A floor-standing dispensing machine of 750 kg rests on four corner uprights, and this is one of them; 480 are needed a year. Measured from its lower end, 40 mm square rails meet two adjoining sides at 20 and 512 mm (centres), flush with the outer faces, and a 60 mm square bearer for a stone bed meets one side at 437 mm. A 60 mm square plate closes the lower end and takes an M20 levelling stud, which rises into the upright as the foot is wound up. The deck sheet lies at 532 mm. On an uneven floor two diagonal feet may carry everything for a while, about 3.7 kN each.

The load is small for steel, so the joints decide the section. I take 60 x 60 x 4 mm square tube in S235, which welds readily to the rails. Its face is as wide as the bearer, so the bearer can be welded all round.

The wall area is about 880 mm², so 3.7 kN gives some 4 MPa. The 4 mm wall stands up to the welding. Inside, 52 mm are clear, and the M20 stud can rise freely.

The piece is a plain square cut, 532 mm long, with no holes. The levelling thread belongs in the plate below, because the tube's end is open. Sawing to a stop is all the work it needs, and it is powder-coated with the finished frame.

The part in CadQuery (millimetres):

```python
"""Leg, lying along x with its middle at the origin; its lower end is at x = -266."""

import cadquery as cq

FRAME_Z = (125, 657)
LEG, LEG_WALL, LEG_Z = 60, 4, 125
TUBE_R = 5

LEG_L = FRAME_Z[1] - LEG_Z


def tube(w, h, wall, length, r=TUBE_R):
    """A length of hollow section along x."""
    outer = cq.Workplane("XY").box(length, w, h).edges("|X").fillet(r)
    inner = cq.Workplane("XY").box(length, w - 2 * wall, h - 2 * wall).edges("|X").fillet(r - wall)
    return outer.cut(inner)


result = tube(LEG, LEG, LEG_WALL, LEG_L)
```
